Two MX-28 servos in a robot's hip sit one behind the other, and this part makes them one block. Datum: the hip centre; y forward, z up, in mm.

The rear servo's axis is y. Its back cover ends at y -22.25, and its flange face is at y -25.25 with M2.5 nuts at x ±15, z -30.3. An M3 thread sits at x 0, z 0, in a 7.4 mm boss that stands 0.05 mm proud of the cover.

The front servo's axis is x. Its flanges' outer faces are at x ±14.75 and their rear edges at y -17.8, with M2.5 nuts at y -15, z 3.7 and -13.3. Covers that reach y ±11.8, round above the axis and straight below it, stand outside the flanges. The thigh's fork turns about this axis from 30° back to 90° forward, with its arms' inner faces at x ±20 and its base 48 mm from the axis.

A lead of three 1.4 mm wires crosses from one servo to the other at z 13.8 and must be tied at y -19.3.

The rear servo stalls at 2.5 N·m about y. Two a year.

Only 4.45 mm lies between the rear servo's cover and the front servo's flanges, so the link is a plate across the full 35.6 mm width, printed in resin with everything else on it.

The plate is 3 mm thick behind the front servo and thins to 2 mm lower down, where the heads of the two M2.5 screws need the room: 2.1 mm heads leave about 0.35 mm to the flanges. Those screws are 33.8 mm from the roll axis, so stall torque puts 2500 / (2 × 33.8) = 37 N on each. Rails 3 mm high at both sides bridge the step from cover to flange. An M3 screw holds the middle: as the other two both lie below the axis, it takes their sideways sum, 2 × 37 × 30.3 / 33.8 = 66 N.

Two 2.5 mm ears straddle the front servo's flanges with 0.2 mm of play in all and a lead-in. They stop at y -12.1, just short of the covers. A saddle on top, rounded at the front, carries the lead and has an eye for its tie.

CAD program (FreeCAD, mm):

```python
"""Hip coupling. Screwed to the back of the roll servo, it holds the pitch servo between its ears"""

import math
import FreeCAD as App
import Part
from FreeCAD import Vector

HIP_ROLL_Y = -40
MX_HALF = 17.8
MX_FLANGE = 14.75
MX_COVER = 17.75
MX_ROW = 15
MX_ROWS = (3.7, -13.3, -30.3)
MX_BOSS = 7.4
HORN_BACK = 18
AX_HORN_FACE = 20.5
WIRE_D = 1.4
M25_HOLE = 2.7
M3_HOLE = 3.3
PLAY = 0.2
LEAD_IN = 0.5
MX_STRADDLE = MX_FLANGE + PLAY / 2
ARM_IN = 20
ARM_OUT = 24
WALL = 3
EAR_T = 2.5
EAR_TOP = 7.5
EAR_FOOT = -17.3
EAR_EDGE = 12.1
APRON_T, APRON_FOOT, APRON_RAMP = 2, -34.5, 3
SADDLE_FOOT, SADDLE_TOP, SADDLE_FRONT, SADDLE_TIE_Y, SADDLE_R = 3.5, 13.8, -14.5, -19.3, 3.5  # for the roll servo's lead
TIE_HALF = 3.2
TIE_W = 2.5
TIE_T = 1
BOTH = (-1, 1)


def block(x, y, z):
    """A box between two values on each axis."""
    size = [abs(b - a) for a, b in (x, y, z)]
    return Part.makeBox(*size, Vector(min(x), min(y), min(z)))


def round_bar(d, start, end):
    """A cylinder between two points."""
    axis = end - start
    return Part.makeCylinder(d / 2, axis.Length, start, axis)


def prism(points, axis, a, b):
    """Extrudes an outline from a to b along an axis; it lies in (y, z) or (x, y)."""
    if axis == "x":
        corners, way = [Vector(a, u, v) for u, v in points], Vector(b - a, 0, 0)
    else:
        corners, way = [Vector(u, v, a) for u, v in points], Vector(0, 0, b - a)
    return Part.Face(Part.makePolygon(corners + corners[:1])).extrude(way)


def servo_ears(y0, y1):
    """Two ears that straddle an MX-28 whose axis lies along x, with holes for the upper two of one row.
    The plate between them bows as the screws take up the play."""
    way = math.copysign(1, y0)
    ears = []
    for x in BOTH:
        ear = block((x * MX_STRADDLE, x * (MX_STRADDLE + EAR_T)), (y0, y1), (EAR_FOOT, EAR_TOP))
        mouth = [(MX_STRADDLE, abs(y0)), (MX_STRADDLE + LEAD_IN, abs(y0)), (MX_STRADDLE, abs(y0) + LEAD_IN)]
        ear = ear.cut(prism([(x * a, way * b) for a, b in mouth], "z", EAR_FOOT, EAR_TOP))
        for z in MX_ROWS[:2]:
            ear = ear.cut(round_bar(M25_HOLE, Vector(-ARM_IN, way * MX_ROW, z), Vector(ARM_IN, way * MX_ROW, z)))
        ears.append(ear)
    return ears


TIE_BACK = ARM_OUT - AX_HORN_FACE - WIRE_D  # the bar under a tie that holds three leads, as on other parts of the robot
SADDLE_BACK = TIE_BACK + 2 * WIRE_D  # here the tie holds one lead, so the bar is two wires thicker

flange, cover = HIP_ROLL_Y + MX_FLANGE, HIP_ROLL_Y + MX_COVER
apron = cover + APRON_T
plate = [(cover, EAR_TOP), (cover + WALL, EAR_TOP), (cover + WALL, EAR_FOOT), (apron, EAR_FOOT - APRON_RAMP), (apron, APRON_FOOT), (cover, APRON_FOOT)]

saddle_half = TIE_HALF - TIE_T
saddle = block((-saddle_half, saddle_half), (cover, SADDLE_FRONT), (SADDLE_FOOT, SADDLE_TOP))
front = [e for e in saddle.Edges if abs(e.CenterOfMass.x) < 0.01 and abs(e.CenterOfMass.y - SADDLE_FRONT) < 0.01]
saddle = saddle.makeFillet(SADDLE_R, front)
slot_half = TIE_W / 2 + PLAY
slot_top = SADDLE_TOP - SADDLE_BACK
saddle = saddle.cut(block((-TIE_HALF, TIE_HALF), (SADDLE_TIE_Y - slot_half, SADDLE_TIE_Y + slot_half), (slot_top - TIE_T - 2 * PLAY, slot_top)))

# One plate over the full width, down past the screws that pass the roll torque, on two rails
coupling = prism(plate, "x", -MX_HALF, MX_HALF)
rails = [block((x * EAR_EDGE, x * MX_HALF), (flange, cover), (APRON_FOOT, EAR_TOP)) for x in BOTH]
ears = servo_ears(-EAR_EDGE, cover + WALL)
# The roll servo's lead is tied on a saddle on top, where the thigh's fork never comes
coupling = coupling.multiFuse(rails + ears + [saddle]).removeSplitter()

for x in BOTH:
    coupling = coupling.cut(round_bar(M25_HOLE, Vector(x * MX_ROW, flange, MX_ROWS[2]), Vector(x * MX_ROW, apron, MX_ROWS[2])))
coupling = coupling.cut(round_bar(MX_BOSS + 2 * PLAY, Vector(0, cover, 0), Vector(0, HIP_ROLL_Y + HORN_BACK, 0)))
coupling = coupling.cut(round_bar(M3_HOLE, Vector(0, cover, 0), Vector(0, cover + WALL, 0)))

result = coupling.removeSplitter()
Part.show(result)
```
